- Stiffens the lower edge of a hood's side wall, between the feet of its front and rear walls.
- Those feet are solid aluminium bars, 20 mm square, with facing sides 633 mm apart.
- Side wall: 2 mm aluminium sheet. Its lower edge is 20 mm above the flat fender on which the hood stands.
- Equipment inside comes within 23 mm of the wall's outer face.
- No screws pass here; the end bars hold the hood down.
- Someone leaning on the wall pushes inward with 200 N at mid-length.
- Wet and muddy outside.
- Quantity: 60 a year.

Nothing is clamped through this rail, so it can be hollow. A 20 mm square tube with a 2 mm wall fills the height under the sheet and matches the end bars. It weighs about 0.24 kg, where a solid bar would weigh 0.68.

With 200 N at the middle of 633 mm, and the ends taken as free to turn, it bends with 32 N m. The section modulus is about 760 mm³, so the stress is 42 MPa.

It is 6063 aluminium, to weld to the wall and to the bars at its ends. Sawn square to 633 mm, it drops between them, and they close its ends. With its outer face in line with the wall, it reaches 20 mm inward and leaves 3 mm to the equipment. It needs no machining but one hole: with both ends welded shut, the hot air inside would blow through the last weld. So a 4 mm vent is drilled before welding, 30 mm from the rear end. It goes through the inner face only, as the outer one stands in the wet and mud. The same tube serves the hood's other side, turned half a turn about its length.

The model, in CadQuery:

```python
"""Side rail. It is drawn along z, which runs rearward on the tube's axis from z = 0 at the front bar."""

import cadquery as cq

TUBE_WALL = 2
VENT = 4
HOOD_T = 2
WALL_Y = -275
REAR_Y = 362
RAIL = 20

RAIL_Y = (WALL_Y + HOOD_T - RAIL / 2, REAR_Y - HOOD_T + RAIL / 2)
size = RAIL
wall = TUBE_WALL
length = RAIL_Y[1] - RAIL_Y[0] - RAIL

tube = cq.Workplane("XY").rect(size, size).extrude(length).edges("|Z").fillet(wall)
bore = cq.Workplane("XY").rect(size - 2 * wall, size - 2 * wall).extrude(length)
vent = cq.Workplane("XZ", origin=(0, -size / 2, length - 30)).circle(VENT / 2).extrude(-wall)

tube = tube.cut(bore)
tube = tube.cut(vent)  # lets out the last weld's hot air; -y faces into the hood

result = tube
```
